Subject: folding front leg of an engine stand. Datum is the hinge pin's axis.

The leg lies between two upright cheeks, 51 mm apart at the hinge and 54 mm apart 180 mm ahead. A 12 mm pin passes through them at each of these places; these two pins alone hold the leg. A floor plate lies below, its top 27 mm under datum and its rear edge 27.7 mm ahead. When the leg is raised to 95°, its tail must stop against that edge. A fixed stub ends 57 mm behind datum.

A swivel caster is fastened underneath, its axis 748 mm ahead and its top plate 25 mm below datum. It has four M6 holes, 24 mm across by 54 mm along. It pushes up with 2.2 kN, or 3.2 kN on an uneven floor; allow 1.5 times for proof.

Painted finish, oily workshop, 6,000 a year.

The cheeks leave 51 mm at the hinge, so a 50 × 50 × 4 tube in S355 fits with room for paint.

The worst bending is at the front pin: 3.2 kN × 568 mm = 1.8 kN m. With the pin hole taken out, 9,770 mm³ is left, which gives about 185 MPa, or 280 at proof load. The pin holes lie at mid-height, where they cost least strength. They are 12.5 mm, which leaves play for paint and welding errors.

The tube runs 32 mm behind the hinge. At 95° its lower tail corner meets the floor plate's edge, 2.7 mm below the top. That corner sweeps a 41 mm radius, 16 mm clear of the stub.

It runs 795 mm ahead, 827 mm in all. Four 7 mm holes go through the bottom wall only, and the open tip lets screws and a long key reach them from inside. The leg is sawn square, drilled in a jig and powder coated.

CAD program (FreeCAD, mm):

```python
"""Leg. The origin is on the hinge."""

import FreeCAD as App
import Part
from FreeCAD import Vector

TUBE = 50
BASE_TUBE = (TUBE, TUBE, 4, 6)
HINGE_AT = 185
PIN_AT = 365
TIP_AT = 980
LEG_TAIL = 32
LEG_HOLE = 12.5
CASTER_HOLES = (24, 54)
CASTER_INSET = 47  # swivel axis behind the leg's tip
M6_HOLE = 7


def rounded_bar(w, h, r, length):
    bar = Part.makeBox(w, length, h, Vector(-w / 2, LEG_TAIL - length, -h / 2))
    long_edges = [e for e in bar.Edges if abs(e.tangentAt(e.FirstParameter).y) > 0.99]
    return bar.makeFillet(r, long_edges)


def box_section(w, h, wall, r, length):
    outer = rounded_bar(w, h, r, length)
    inner = rounded_bar(w - 2 * wall, h - 2 * wall, r - wall, length)
    return outer.cut(inner)


leg_holes = [
    Part.makeCylinder(LEG_HOLE / 2, 2 * TUBE, Vector(-TUBE, y, 0), Vector(1, 0, 0))
    for y in (0, HINGE_AT - PIN_AT)
]

caster_y = HINGE_AT - TIP_AT + CASTER_INSET
caster_holes = [
    Part.makeCylinder(
        M6_HOLE / 2,
        TUBE,
        Vector(sx * CASTER_HOLES[0] / 2, caster_y + sy * CASTER_HOLES[1] / 2, -TUBE),
    )
    for sx in (-1, 1)
    for sy in (-1, 1)
]

result = box_section(*BASE_TUBE, LEG_TAIL + TIP_AT - HINGE_AT).cut(leg_holes + caster_holes)
Part.show(result)
```
